The robot's head is an open core with sensors, and needs a smooth outer skin on its left side. A matching right side meets it at the centre plane. It carries no load beyond handling and knocks outdoors.

Datum: the centre about which the head nods; x forward, y left, z up.
- Core: at z = 110 its outside runs from x = -53 to 61 and to y = 50, and it reaches from z = 20.5 to 113. Wiring above it reaches z = 145.
- Fixing: two 8.5 mm pockets in the core with floors at y = 35, at (x, z) = (-30, 106) and (-10, 44), each with a 1.7 mm pilot hole.
- Neck: a ball of 43 mm radius on the datum; the head nods 25° each way on it.
- Visor: ahead of x = 34, from z = 113 to 143. Its upper edge must be covered.
- A dome lidar hangs at x = 9 between z = 113 and 74. It looks out at the face, the back and the ear, where the core has an oval about 70 mm high and 45 mm long round z = 84, which runs out through the core's top.

40 a year.

Forty double-curved skins a year don't pay for a mould, so this is powder-printed PA12, smoothed and painted. The wall is 2.2 mm, and the skin lies 0.3 mm off the core.

Two 8 mm bosses reach in to the pockets' floors at y = 35 and so locate the skin. Thread-forming 2.2 mm screws hold it, with their heads sunk deep in the bosses. At the centre plane it stops 0.15 mm short, which leaves an even 0.3 mm seam to the right side.

The face opening ends at z = 140, so the skin laps the visor's top by at least 3 mm. The opening is cut from the front and again from the side. One cut alone would leave a feather edge where the skin curves away, which chips and won't hold paint.

At the chin the two cuts alone would leave too little: at the centre plane a strip 3 mm high and at most 1.7 mm thick, with a free end that handling or a knock can snap. So a web thickens the strip inward below z = 20.2, where it passes 0.3 mm under the core. The web reaches in to the neck's sphere of 44.5 mm radius: it is over 9 mm wide at the centre plane, and runs out into the wall within 24 mm of it.

The ear opening stands 3 mm outside the core's oval, so the core shows as a rim at the sides and below, and the lidar's view stays free. At its top the opening rises to z = 124.5, 11.5 mm above the core, and the one at the back to z = 122: both leave the wiring's room open there, so the head isn't proof against rain. Below, a sphere of 44.5 mm radius is cut away, 1.5 mm clear of the neck's ball at every nod.

The part in build123d (millimetres):

```python
"""Left helmet."""

import functools
import math
from build123d import *

X = Vector(1, 0, 0)
Y = Vector(0, 1, 0)
CUT, KEEP = Mode.SUBTRACT, Mode.INTERSECT
WALL = 2.2
SEAM = 0.3
HEAD_ROWS = [(18, -6, 50, 24, 2.2), (26, -27, 57, 35, 2.3), (45, -38, 61, 44, 2.3), (75, -49, 63, 50, 2.4), (110, -56, 64, 53, 2.4),
             (135, -53, 68, 50, 2.3), (150, -42, 60, 41, 2.2), (160, -25, 41, 27, 2), (165, -1, 15, 7, 2)]
EAR_ROWS = [(-58, -30, 26, 42, 2.2), (-42, -20, 16, 30, 2.2), (0, -17, 13, 26, 2.2), (42, -20, 16, 30, 2.2), (58, -30, 26, 42, 2.2)]  # along Y
HELMET_BOLTS = [(-30, 106), (-10, 44)]


def evened(rows):
    """Rows at even steps on curves that pass through the given ones without overshoot."""
    steps = [math.hypot(b[0] - a[0], max(abs(v - u) for u, v in zip(a[1:4], b[1:4]))) for a, b in zip(rows, rows[1:])]
    rates = [[(v - u) / h for u, v in zip(a, b)] for a, b, h in zip(rows, rows[1:], steps)]
    slopes = [rates[0], *([2 * p * q / (p + q) if p * q > 0 else 0 for p, q in zip(a, b)] for a, b in zip(rates, rates[1:])), rates[-1]]
    out, count = [], 2 * len(rows) + 4
    for i in range(count):
        s, k = i * sum(steps) / (count - 1), 0
        while k < len(steps) - 1 and s > steps[k]:
            s, k = s - steps[k], k + 1
        t, h = s / steps[k], steps[k]
        out.append([(1 + 2 * t) * (1 - t) ** 2 * a + t * (1 - t) ** 2 * h * p + t * t * (3 - 2 * t) * b + t * t * (t - 1) * h * q
                    for a, b, p, q in zip(rows[k], rows[k + 1], slopes[k], slopes[k + 1])])
    return out


def skin(rows, wall=0.0, shut=(False, False), at=Plane.XY):
    """The smooth body through the rows or, with a wall, the room inside it, which runs out past each end that isn't shut."""
    rows = evened([(*row, 0)[:6] for row in rows])
    if wall:
        near = [(rows[max(k - 1, 0)], rows[min(k + 1, len(rows) - 1)]) for k in range(len(rows))]
        moved = []
        for row, (a, b) in zip(rows, near):
            grow = [way * (b[i] - a[i]) / (b[0] - a[0]) for i, way in ((1, -1), (2, 1), (3, 1))]
            steep = sum(grow) / 3
            slide = wall * steep / math.hypot(1, steep)
            back, front, side = (wall * math.hypot(1, g) - g * slide for g in grow)
            moved.append([row[0] + slide, row[1] + back, row[2] - front, max(row[3] - side, 1.5), *row[4:]])
        for end, way, closed in ((0, 1, shut[0]), (-1, -1, shut[1])):
            moved[end][0] = rows[end][0] + way * (wall if closed else -0.5)
        rows = moved
    wires = []
    for z, back, front, half, n, shift in rows:
        points = []
        for k in range(24):
            c, s = math.cos(math.radians(195 + 15 * k)), math.sin(math.radians(195 + 15 * k))
            r = (abs(c) ** n + abs(s) ** n) ** (-1 / n)
            points.append(at.from_local_coords(((back + front) / 2 + (front - back) / 2 * r * c, shift + half * r * s, z)))
        wires.append(Wire([Edge.make_spline(points, periodic=True, parameters=list(range(25)))]))
    return Solid.make_loft(wires)


OUTWARD = Plane((0, 0, 0), X, Y)  # stations along Y


def rod(d, a, b):
    """A round bar from a to b."""
    a, b = Vector(a), Vector(b)
    return Solid.make_cylinder(d / 2, (b - a).length, Plane(a, z_dir=b - a))


def slab(xs=(-500, 500), ys=(-500, 500), zs=(-500, 500)):
    """The room between pairs of planes."""
    return Solid.make_box(*(abs(b - a) for a, b in (xs, ys, zs)), Plane((min(xs), min(ys), min(zs))))


def outline(*points):
    """A flat face through the corners; a third number rounds that corner."""
    face = Face(Wire.make_polygon([(p[0], p[1]) for p in points]))
    for p in points:
        if len(p) > 2:
            face = face.fillet_2d(p[2], [face.vertices().sort_by_distance((p[0], p[1], 0))[0]])
    return face


def both(*points):
    """A face symmetric about its upright axis, from the corners of its right half."""
    return outline(*points, *((-p[0], *p[1:]) for p in points[::-1] if p[0]))


def prism(face, axis, start, end, mode=Mode.ADD):
    """Extrudes a face drawn in (y, z) along X, in (x, z) along Y or in (x, y) along Z."""
    plane = Plane.YZ if axis == X else Plane.XZ if axis == Y else Plane.XY
    return extrude(face.moved(Pos(axis * start) * Location(plane)), end - start, dir=axis, mode=mode)


def facing(point, way, window):
    """The place whose Z axis is `way` and whose X axis is `window`."""
    return Location(Plane(point, window, way))


def drilled(places, d, depth):
    """Holes that run down Z from each place."""
    add([rod(d, (0, 0, 0), (0, 0, -depth)).moved(p) for p in places], mode=CUT)


def hollow(rows, shut=(False, False), at=Plane.XY):
    add(skin(rows, at=at))
    add(skin(rows, WALL, shut, at), mode=CUT)


def inside(rows, solids, shut=(False, False), at=Plane.XY):
    """Adds bosses and ribs, trimmed in the middle of the shell's wall."""
    room = skin(rows, WALL / 2, shut, at)
    for solid in solids:
        add((room & solid).solids())


def trimmed(whole, *cuts):
    """What the cuts leave of a shell, without the offcuts."""
    with BuildPart() as part:
        add(whole)
        for cut in cuts:
            add(cut, mode=CUT)
        add(part.solids().sort_by(SortBy.VOLUME)[-1], mode=Mode.REPLACE)
    return part.part


FACE_OPENING = [(0, 21), (26, 24, 22), (42, 62, 60), (46, 137, 20), (0, 140)]
CHEEK = [(58, 17), (51.5, 17), (51.5, 22), (45.5, 28, 10), (44, 43, 30), (39, 62, 30), (40.5, 85, 60), (40, 123, 10), (48, 132, 20), (58, 136)]  # the opening's blunt edge, seen from the side
EAR_Z = 84
EAR_RIM_ROWS, EAR_RIM_Z = [(y, -24, 23, 29.5, 2.3) for y in (40, 60)], 95  # the oval that blunts the top of the helmet's ear opening


@functools.cache
def make_left_helmet():
    with BuildPart() as part:
        hollow(HEAD_ROWS, (False, True))
        inside(HEAD_ROWS, [rod(8, (x, 35, z), (x, 70, z)) for x, z in HELMET_BOLTS], (False, True))
        inside(HEAD_ROWS, [slab((30, 99), (-9, 25), (18, 20.2))], (False, True))  # the chin's web, close under the core; the neck's sphere trims it
        prism(both(*FACE_OPENING), X, 30, 99, CUT)
        prism(outline(*CHEEK), Y, -60, 60, CUT)
        prism(both((20, 40, 18), (33, 122, 14)), X, -99, -25, CUT)
        add(skin(EAR_ROWS, -3, at=OUTWARD).moved(Pos(0, 0, EAR_Z)), mode=CUT)
        add(skin(EAR_RIM_ROWS, at=OUTWARD).moved(Pos(0, 0, EAR_RIM_Z)), mode=CUT)
        Sphere(44.5, mode=CUT)
        add(slab(ys=(SEAM / 2, 99)), mode=KEEP)
        for d, depth in ((2.6, 35), (4.8, 33)):
            drilled([facing((x, 70, z), Y, X) for x, z in HELMET_BOLTS], d, depth)
    return trimmed(part.part)


result = make_left_helmet()
```
